Water jets and oil must stay out where a 5.6 mm encoder lead enters a motor's plastic cover through a rigid elbow, and this piece makes that seal. Take the cover's flat seat as the base and the elbow's centre as origin: the lead runs parallel to the seat, 5 mm above it; the elbow lands 1.25 mm above the seat on two 4 mm stops, 8.3 mm either side of the lead, has a round way of 3.4 mm radius for the cores centred 1 mm behind the origin, and ends 9.8 mm in front, with an arched notch of 3.55 mm radius round the lead from 6.8 mm on. Under the round way, and centred on it, the cores enter the cover through a slot of 8.6 x 4 mm, whose long side lies at 45° to the lead. A crimped ferrule on the lead, 2.6 to 5.6 mm in front, hangs to about 1.3 mm above the seat; 60,000 a year.

There are two leak paths, under the elbow's foot and round the lead, and a joint between two seals would be a third. So it is one piece: a flat gasket with a collar standing on it.

The flat part is 1.6 mm thick and is squeezed to 1.25 mm, about a fifth. That thickness takes up the error of two moulded faces. It is cut back round the stops with 0.2 mm to spare, so they land on the seat, and about 2.6 mm of rubber remains between each stop and the opening for the cores. The ends of the cover's slot reach up to 0.9 mm under the rubber, so beside one stop only about 2 mm of it bears on the seat, which is still a closed ring. A slot 3 mm wide runs forward from that opening, because the ferrule would otherwise press on the rubber.

The collar is 3.8 mm long. Its bore is 5.3 mm, stretched over the 5.6 mm jacket, and its arch of 3.7 mm radius is 0.15 mm larger than the notch.

A shape with a standing collar can't be cut from sheet, so it is moulded, in oil-proof NBR.

The part in build123d (millimetres):

```python
"""Elbow gasket."""

import math
from build123d import *

STOP_ROOM = 0.2
ELBOW_R = 5.1
ELBOW_AXIS = 5
ELBOW_L = 9.8
ELBOW_HEEL = 8.6
ELBOW_EAR_R = 2.5
ELBOW_SCREW = 8.3
ELBOW_STOP_R = 2
ELBOW_GASKET_T = 1.6
ELBOW_WINDOW_W = 3
ELBOW_WAY_R, ELBOW_HOLE_U = 3.4, -1  # the room in its round end
ELBOW_COLLAR_R, ELBOW_COLLAR_SPAN = 3.7, (6.8, 10.6)
SIGNAL_D = 5.6
LEAD_GRIP = 0.3  # off the bores that seal on the jackets
SIGNAL_FERRULE = (6.6, 2.6, 3)
FERRULE_PLAY, ANCHOR_T = 0.1, 1.1
SIGNAL_END = (SIGNAL_FERRULE[1] - FERRULE_PLAY - ANCHOR_T, 0, ELBOW_AXIS)  # in the elbow


def outline_of(points):
    """A flat outline through (x, y) or (x, y, corner radius)."""
    with BuildSketch() as outline:
        Polygon(*[p[:2] for p in points], align=None)
        for x, y, r in (p for p in points if len(p) == 3):
            fillet(outline.vertices().sort_by_distance((x, y, 0))[0], r)
    face = outline.face()
    return face if face.normal_at().Z > 0 else -face


def elbow_outline(grow=0.0):
    """A square foot with a screw in two corners, and the other two cut off."""
    corner, heel = ELBOW_SCREW + (ELBOW_EAR_R + grow) * math.sqrt(2), ELBOW_HEEL + grow
    side = [(0, corner, ELBOW_EAR_R + grow), (-heel, corner - heel, 1.5), (-heel, heel - corner, 1.5)]
    return outline_of([*side, *[(-u, -v, r) for u, v, r in side]])


def elbow_footprint(grow=0.0, end=ELBOW_L):
    """The foot, and the end of the hood that stands past it."""
    with BuildSketch() as footprint:
        add(elbow_outline(grow))
        RectangleRounded(end + grow, 2 * (ELBOW_R + 0.2 + grow), 0.8, align=(Align.MIN, Align.CENTER))
    return footprint.face()


def collar(r, start, end, lead):
    """The rubber round a lead, from start to end; lead is the place of the jacket's end."""
    _, y, z = lead
    with BuildPart() as arch:
        extrude(Plane.YZ.offset(start) * outline_of([(y - r - 0.2, 0), (y + r + 0.2, 0), (y + r - 0.1, z + r, r - 0.3), (y - r + 0.1, z + r, r - 0.3)]), end - start)
    return arch.part


def collar_bore(d, span, lead, long=0.0):
    """Stretched over the lead's jacket."""
    with BuildPart() as bore:
        with BuildSketch(Plane((span[0], *lead[1:]), z_dir=(1, 0, 0))):
            Circle((d - LEAD_GRIP) / 2)
        extrude(amount=span[1] - span[0] + long)
    return bore.part


with BuildPart() as gasket:
    with BuildSketch():
        add(elbow_footprint())
        Rectangle(4 * ELBOW_L, 2 * ELBOW_SCREW, mode=Mode.INTERSECT)
        with Locations((ELBOW_HOLE_U, 0)):  # open to the cover's slot, and under the ferrule
            Circle(ELBOW_WAY_R + 0.2, mode=Mode.SUBTRACT)
        RectangleRounded(sum(SIGNAL_FERRULE[1:]) + FERRULE_PLAY, ELBOW_WINDOW_W, 0.5, align=(Align.MIN, Align.CENTER), mode=Mode.SUBTRACT)
        with GridLocations(1, 2 * ELBOW_SCREW, 1, 2):
            Circle(ELBOW_STOP_R + STOP_ROOM, mode=Mode.SUBTRACT)
    extrude(amount=ELBOW_GASKET_T)
    add(collar(ELBOW_COLLAR_R, *ELBOW_COLLAR_SPAN, SIGNAL_END))
    fillet([e for e in gasket.faces().sort_by(Axis.X)[-1].edges() if e.center().Z > 0.1], 0.5)
    add(collar_bore(SIGNAL_D, ELBOW_COLLAR_SPAN, SIGNAL_END), mode=Mode.SUBTRACT)

result = gasket.part
```
